Each landing leg of our drone is a 22 mm tube that plugs into the nylon hull. The hull needs a metal socket there, to be glued in. Yearly need: 200.

Positions are in mm along the leg from the hull's outer face.

- Hull: 28.4 bore, 25.5 deep. An M3 x 8 screw comes through its side at 14 inside; its tip must reach into a slot in the leg to set the leg's direction.
- Leg: a ring fixed to it, 25.5 across, stops against the socket's mouth at 15 outside. The leg goes on to 18 inside.
- Collar: a union nut, M28 x 1.5, pulls that ring against the mouth. Its rim ends at 4.5 outside and squeezes an O-ring, 26 bore and 3 cord, which needs a seat 2 outside.

The leg leans 25 degrees from upright. A hard landing pushes up with 190 N at the skid, 252 mm down the leg from the hull's face. Wet, -20 to 50 °C.

The landing bends the joint with 190 x 0.252 x sin 25° = 20 N m, and the nylon hull has to take that over the glued length.

A shank 28 mm across and 25 mm long spreads it. About the shank's middle the moment is 21 N m, so the edge pressure is 6 x 21,200 / (28 x 25²) = 7 MPa, which nylon bears.

I turn the socket from 6061-T6 tube, since nearly every face is round, and anodise it. The bore is 22.1 mm, a sliding fit for the leg. Outside the hull come a 2 mm flange, 33 mm across, that sits on the hull and backs the O-ring; a relief 3 mm long for the ring and the thread's run-out; and 10 mm of M28 x 1.5 thread.

The relief, 25.6 mm across, is the thinnest ring. It bears about 27 MPa even without the leg's help. One M3 hole, tapped in a jig through one wall of the shank, holds the screw that sets the leg's direction.

The part in build123d (millimetres):

```python
"""Leg socket. z runs up the leg from the skid's axis: the hull's outer face is at z = 252, and its inside lies above."""

from math import hypot
from build123d import *

M3 = 3
LEG_D = 22
LEG_MOUTH = 237
LEG_FLANGE = 252
LEG_SOCKET_END = 277
LEG_THREAD = 28
LEG_THREAD_L = 10
COLLAR_D = 32
LEG_KEY_Z = 266
LEG_SHANK = 28
LEG_BOSS_D = 35
LEG_BORE = LEG_D + 0.1
LEG_RELIEF = (LEG_MOUTH + LEG_THREAD_L, LEG_FLANGE - 2)
LEG_RELIEF_D = 25.6
LEG_SOCKET_SECTION = [(LEG_BORE / 2, LEG_MOUTH, 0.5), (LEG_THREAD / 2, LEG_MOUTH, 1), (LEG_THREAD / 2, LEG_RELIEF[0]),
                      *((LEG_RELIEF_D / 2, z) for z in LEG_RELIEF),
                      (COLLAR_D / 2 + 0.5, LEG_RELIEF[1]), (COLLAR_D / 2 + 0.5, LEG_FLANGE), (LEG_SHANK / 2, LEG_FLANGE),
                      (LEG_SHANK / 2, LEG_SOCKET_END, 0.6), (LEG_BORE / 2, LEG_SOCKET_END)]
UP = (Align.CENTER, Align.CENTER, Align.MIN)
CUT = Mode.SUBTRACT


def frame(origin, z, x):
    return Location(Plane(origin, x_dir=x, z_dir=z))


LEG_KEY = frame((0, LEG_BOSS_D / 2 + 0.5, LEG_KEY_Z), (0, 1, 0), (1, 0, 0))


def chamfered(section):
    """The corners of a half section; a third number at a corner is its chamfer."""
    corners = []
    for before, (r, z, *size), after in zip(section[-1:] + section[:-1], section, section[1:] + section[:1]):
        for other in (before, after) if size else ():
            share = size[0] / hypot(other[0] - r, other[1] - z)
            corners.append((r + (other[0] - r) * share, z + (other[1] - z) * share))
        if not size:
            corners.append((r, z))
    return corners


def half_section(section):
    with BuildSketch(Plane.XZ) as sketch:
        Polygon(*chamfered(section), align=None)
    return sketch.sketch


def post(d, low, high, at=((0, 0),), mode=Mode.ADD):
    """Round bosses along z, or holes if they cut."""
    with Locations(*[(x, y, low) for x, y in at]):
        Cylinder(d / 2, high - low, align=UP, mode=mode)


with BuildPart() as socket:
    revolve(half_section(LEG_SOCKET_SECTION), Axis.Z)
    with Locations(LEG_KEY):
        post(M3, -LEG_BOSS_D / 2, 0, mode=CUT)

result = socket.part
```
